An air socket's rear end joins the supply to the front body and houses a spring-loaded valve. Positions are from the shoulder where this part meets the body.

- Supply: 1/4-18 NPT male, 10.2 mm of effective thread, tightened to 14 N m by spanner on this part.
- Body: M18 × 0.75 internal thread, 9.5 long, then a 1.5 relief and a 17.3 bore.
- Seal: a rubber rim, 15 to 17 across, whose free face stands 10.8 ahead. It needs 0.5 of squeeze.
- Valve: head 12.8 across and 1.5 thick, front face 11.2 ahead when shut. It opens 3 rearwards and must be stopped after 6.
- Valve spring: 10.8 across, 14.8 long when shut, behind the head.
- Air: 17.2 bar, with at least 40 mm² open throughout.
- Room behind the shoulder: 27 long, 28 across.
- Yearly need: 100,000.

Two threads and a stepped bore on one axis suit turning, here from 19 mm hexagon bar in free-cutting 11SMnPb30, then chromed. The flats take a common spanner.

The spigot is 11.3 mm long, so its end squeezes the rim by 0.5 mm when the shoulder meets the body. Its 15 mm bore leaves 48 mm² round the valve's head. The wall under the thread is about 1 mm, and 17.2 bar gives it 12 MPa of hoop stress.

A cone at 30° to the axis narrows the bore to 11.2 mm. It stops the head after 6 mm and ends before the thread relief, so the 16.9 mm neck keeps a wall of 2.8 mm. The spring rests on a step 5.1 mm behind the shoulder, round a 9 mm throat of 64 mm².

The port has 10.2 mm of tapered thread, countersunk over its first turn, and then a 2.2 mm relief for the threading tool. A shallow notch crosses the corners.

The model, in FreeCAD:

```python
"""Adapter."""

import FreeCAD as App
import Part
from FreeCAD import Vector
from math import atan, cos, degrees, radians, sin, tan

PLAY, EDGE, SLOPE = 0.1, 0.2, tan(radians(30))
CARBIDE_ANGLE = 140


def point(d, angle=CARBIDE_ANGLE):
    """Length of a drill's point."""
    return d / 2 / tan(radians(angle / 2))


BODY_L = 37.5
HOLDER_SEAT_AT = 23
JOINT_D = 18
JOINT_PITCH = 0.75
JOINT_CORE, RELIEF_W = 17.3, 2 * JOINT_PITCH
HOLDER_FLANGE = 1.2
BOSS_L = 2.1
SEAL_AT = HOLDER_SEAT_AT + HOLDER_FLANGE
HEAD_AT = SEAL_AT + BOSS_L
SEAL_L = 2.5
SEAL_SQUEEZE = 0.5
ADAPTER_L, ADAPTER_AF, ADAPTER_CORNER_D = 19, 19, 21.2
ADAPTER_FRONT_CHAMFER, ADAPTER_REAR_CHAMFER = 0.8, 0.6
NOTCH_FROM_END, NOTCH_W, NOTCH_DEPTH = 5, 0.8, 0.25
SPIGOT_L = BODY_L - SEAL_AT - SEAL_L + SEAL_SQUEEZE
PILOT_D, PILOT_L, NECK_D = JOINT_CORE - 2 * PLAY, 2.2, 16.9
VALVE_BORE, SPRING_BORE, SPRING_SEAT_AT, THROAT_D = 15, 11.2, 42.6, 9
PORT_MAJOR, PORT_MINOR, PORT_PITCH, PORT_TAPER, PORT_L = 13.62, 11.36, 1.411, 1 / 16, 10.2
PORT_ROOT_FLAT, PORT_GROOVE_W = 0.06, 1.4
PORT_CORE, PORT_RELIEF_W, PORT_RELIEF_D, PORT_MOUTH_D = 10.4, 2.2, 13.2, 14
PORT_DEPTH = PORT_L + PORT_RELIEF_W
PORT_TURNS = round((PORT_L + PORT_RELIEF_W / 2) / PORT_PITCH)
VALVE_TRAVEL = 6
HEAD_D = 12.8
HEAD_L = 1.5
VALVE_SPRING_AT = HEAD_AT + HEAD_L


def vee(d, z, width, depth):
    """A vee groove in an outline."""
    return [(d, z + width / 2), (d - 2 * depth, z), (d, z - width / 2)]


ADAPTER_SPIGOT = [
    (PILOT_D - 2 * EDGE, SPIGOT_L), (PILOT_D, SPIGOT_L - EDGE), (PILOT_D, SPIGOT_L - PILOT_L),
    (JOINT_D, SPIGOT_L - PILOT_L - (JOINT_D - PILOT_D) / 2), (JOINT_D, RELIEF_W)]
ADAPTER_HEX = [
    (ADAPTER_CORNER_D - 2 * ADAPTER_FRONT_CHAMFER, 0), (ADAPTER_CORNER_D, -ADAPTER_FRONT_CHAMFER),
    *vee(ADAPTER_CORNER_D, NOTCH_FROM_END - ADAPTER_L, NOTCH_W, NOTCH_DEPTH),
    (ADAPTER_CORNER_D, ADAPTER_REAR_CHAMFER - ADAPTER_L), (ADAPTER_CORNER_D - 2 * ADAPTER_REAR_CHAMFER, -ADAPTER_L)]
VALVE_STOP_Z = BODY_L - VALVE_SPRING_AT - VALVE_TRAVEL  # where the head meets the bore's cone
ADAPTER_BORE = [
    (VALVE_BORE + 2 * PLAY, SPIGOT_L), (VALVE_BORE, SPIGOT_L - PLAY),
    *[(d, VALVE_STOP_Z + (d - HEAD_D) / 2 / SLOPE) for d in (VALVE_BORE, SPRING_BORE)],
    (SPRING_BORE, BODY_L - SPRING_SEAT_AT), (THROAT_D, BODY_L - SPRING_SEAT_AT)]
ADAPTER_PORT = [
    (THROAT_D, PORT_DEPTH + point(PORT_CORE - THROAT_D) - ADAPTER_L), (PORT_CORE, PORT_DEPTH - ADAPTER_L),
    *[(PORT_MINOR - depth * PORT_TAPER, depth - ADAPTER_L) for depth in (PORT_DEPTH, PORT_PITCH)], (PORT_MOUTH_D, -ADAPTER_L)]


def make_round(outline):
    """An outline closed to the axis, revolved."""
    closed = [(0, outline[0][1]), *outline, (0, outline[-1][1])]
    section = [Vector(d / 2, 0, z) for d, z in closed]
    face = Part.Face(Part.makePolygon(section + section[:1]))
    return face.revolve(Vector(0, 0, 0), Vector(0, 0, 1), 360)


def make_bush(outside, inside):
    """An outline less its hollow, revolved."""
    body = make_round(outside)
    body.rotate(Vector(0, 0, 0), Vector(0, 0, 1), 30)  # seam on a flat, clear of the hex corners
    return body.cut(make_round(inside))


def make_port_groove():
    """The port's 60 degree groove on its taper, turn by turn from the relief out to the face."""
    root_r, z, cone = PORT_MAJOR / 2, -ADAPTER_L, atan(PORT_TAPER / 2)
    crest_r = root_r - (PORT_GROOVE_W - PORT_ROOT_FLAT) / 2 / SLOPE
    flank = [(root_r, PORT_ROOT_FLAT / 2), (crest_r, PORT_GROOVE_W / 2), (crest_r - EDGE, PORT_GROOVE_W / 2)]
    pitch = PORT_PITCH / cos(cone)  # along the taper
    turns = []
    for depth in (turn * PORT_PITCH for turn in range(PORT_TURNS, 0, -1)):
        helix = Part.makeHelix(pitch, pitch, root_r - depth * PORT_TAPER / 2, degrees(cone))
        # upside down, so that it widens towards the face
        helix.Placement = App.Placement(Vector(0, 0, z + depth), App.Rotation(Vector(1, 0, 0), 180))
        turns.extend(helix.Edges)
    start = PORT_TURNS * PORT_PITCH
    shift = Vector(-start * PORT_TAPER / 2, 0, z + start)
    section = [Vector(r, 0, w) + shift for r, w in flank] + [Vector(r, 0, -w) + shift for r, w in flank[::-1]]
    profile = Part.makePolygon(section + section[:1])
    return Part.Wire(turns).makePipeShell([profile], True, True)


outside = [*ADAPTER_SPIGOT, (NECK_D, RELIEF_W), (NECK_D, 0), *ADAPTER_HEX]
hex_r = ADAPTER_AF / 2 / cos(radians(30))
hex_corners = [Vector(hex_r * cos(radians(a)), hex_r * sin(radians(a)), -ADAPTER_L) for a in range(0, 360, 60)]
port_relief = Part.makeCylinder(PORT_RELIEF_D / 2, PORT_RELIEF_W, Vector(0, 0, PORT_L - ADAPTER_L))
hex_bar = Part.Face(Part.makePolygon(hex_corners + hex_corners[:1])).extrude(Vector(0, 0, ADAPTER_L + SPIGOT_L))
adapter = hex_bar.common(make_bush(outside, ADAPTER_BORE + ADAPTER_PORT))
adapter = adapter.cut(port_relief).removeSplitter()
adapter = adapter.cut(make_port_groove())

result = adapter
Part.show(result)
```
